Both cheeks of a robot's wrist fork have an open pocket that must be closed against dust and splashes (IP54). Each arm needs two covers, so 3,000 a year.

Datum: the wrist's pivot axis on the cheek's flat face, x back along the forearm. The pocket is a long oval, 271 × 92, from x = −46 to 225. The flat face round it ends 57.7 in front of the axis and at x = 237, and is about 114 high at its tallest.

M4 threads sit at (−51, 0), (28, ±51), (127, ±51) and (204, ±41). On one cheek two belt pulleys of Ø32 turn at x = 0 and x = 172.5 and stand 13 above the face. On the other, cables and their plugs lie under the cover. Sealant goes under the rim. The covers come off for belt work and for setting the pivot's zero.

The screw pattern is symmetrical about the x axis, so one symmetrical cover fits both cheeks and a single mould makes all 3,000. It is PC-ABS V0.

The outline is an oval of 293 × 114, which overlaps the pocket by 11 mm all round and ends flush with the flat face above and below. The cover is 17.5 mm high with a 2.5 mm wall. That leaves 15 mm inside, 2 mm more than the pulleys need. A short upright skirt leads into a sloping crown, so the forearm keeps a slim, smooth side.

Seven ears, 4 mm thick with Ø4.8 holes, press the rim down along its length and so hold the sealant closed. Each lies in a pocket open to the outside, 9.5 mm wide, for a 7 mm screw head. Inside corners are rounded with half the wall, and the ears' roots with 0.8 mm.

CAD program (build123d, mm):

```python
"""Wrist cover."""

import math
from functools import cache
from build123d import *

def polar(radius, angle):
    return radius * math.cos(math.radians(angle)), radius * math.sin(math.radians(angle))


CLEAR = {3: 3.4, 4: 4.5, 5: 5.5, 6: 6.6, 8: 9, 10: 11, 14: 15.5}
EAR_T = 4
EAR_ROUND, CREASE = 0.8, 20  # radius at the root of a cover's ear, clear of the screw head; walls that meet at more degrees than this are rounded
OVAL = [(0, 0, 57), (125, 243, 300), (199, -10, 37), (199, 10, 37), (125, -243, 300)]
OVAL_CROWN = [(3, 0, 46), (68, 454, 500), (180, -4, 29), (180, 4, 29), (68, -454, 500)]
OVAL_H, OVAL_SKIRT, OVAL_T = 17.5, 6, 2.5
OVAL_SCREWS = [(-51, 0), (28, 51), (127, 51), (204, 41), (204, -41), (127, -51), (28, -51)]


def tangents(circles, inset=0):
    """Start, middle and end of each arc of a band laid anticlockwise round circles (x, y, r); r < 0 is a hollow."""
    normals = []
    for (x, y, r), (u, v, s) in zip(circles, circles[1:] + circles[:1]):
        normals.append(math.degrees(math.atan2(v - y, u - x) - math.acos((r - s) / math.hypot(u - x, v - y))))
    arcs = []
    for k, (x, y, r) in enumerate(circles):
        sweep = (normals[k] - normals[k - 1]) % 360 - (360 if r < 0 else 0)
        arcs.append([Vector(x, y) + Vector(polar(r - inset, normals[k - 1] + sweep * f)) for f in (0, 0.5, 1)])
    return arcs


def outline(circles, inset=0):
    arcs = tangents(circles, inset)
    return Wire([e for a, b in zip(arcs, arcs[1:] + arcs[:1]) for e in (Edge.make_three_point_arc(*a), Edge.make_line(a[2], b[0]))])


def stack(plane, levels):
    """A ruled loft through levels (height, circles, inset)."""
    return Solid.make_loft([plane.offset(h) * outline(circles, inset) for h, circles, inset in levels], ruled=True)


def prism(plane, circles, *levels):
    return stack(plane, [(h, circles, inset) for h, inset in levels])


def rod(plane, d, low, high, at=(0, 0), top=None):
    base = Plane(plane.from_local_coords((*at, low)), plane.x_dir, plane.z_dir)
    return Solid.make_cone(d / 2, top / 2, high - low, base) if top else Solid.make_cylinder(d / 2, high - low, base)


def notches(plane, points, ways, width, wall, height, reach=30, draft=0.02):
    """Open pockets that take the screw heads down to the cover's ears."""
    r = width / 2 + wall
    return [prism(plane, [(x, y, r), (x + polar(reach, way)[0], y + polar(reach, way)[1], r)], (-2 if wall else EAR_T, 0), (height, -height * draft)) for (x, y), way in zip(points, ways)]


def creases(body, hollow, rims=()):
    """The sharp edges of a body, hollow or standing out, but for those that lie in one of the planes rims."""
    sides, found = {}, []
    for face in body.faces():
        for edge in face.edges():
            sides.setdefault(edge, []).append(face.normal_at(edge @ 0.5))
    for edge, normals in sides.items():
        middle, first, second = edge @ 0.5, normals[0], normals[-1]
        if first.get_angle(second) > CREASE and all(abs(rim.to_local_coords(middle).Z) > 0.01 for rim in rims):
            if body.is_inside(middle + 0.1 * (first - second).normalized()) == hollow:
                found.append(edge)
    return found


def round_corners(form, wall, rims=(Plane.XY,)):
    """Rounds a cover's inside corners: those of its room with half the wall, or outside the roots of its ears."""
    fillet(creases(form.solid(), not wall, rims), wall / 2 or EAR_ROUND)


def ear_holes(points, m, plane=Plane.XY):
    return [rod(plane, CLEAR[m] + 0.3, -1, EAR_T, at) for at in points]


@cache
def oval_form(wall):
    with BuildPart() as form:
        add(stack(Plane.XY, [(0, OVAL, wall), (OVAL_SKIRT - 0.5 * wall, OVAL, wall + 0.3), (OVAL_H - wall, OVAL_CROWN, 0.35 * wall)]))
        add(notches(Plane.XY, OVAL_SCREWS, (180, 90, 90, 70, 290, 270, 270), 9.5, wall, OVAL_H + 1), mode=Mode.SUBTRACT)
        round_corners(form, wall)
    return form.part


form = oval_form
wall = OVAL_T
holes = ear_holes(OVAL_SCREWS, 4)

with BuildPart() as shell:
    add(form(0))
    add(form(wall), mode=Mode.SUBTRACT)
    add(holes, mode=Mode.SUBTRACT)

result = shell.part
```
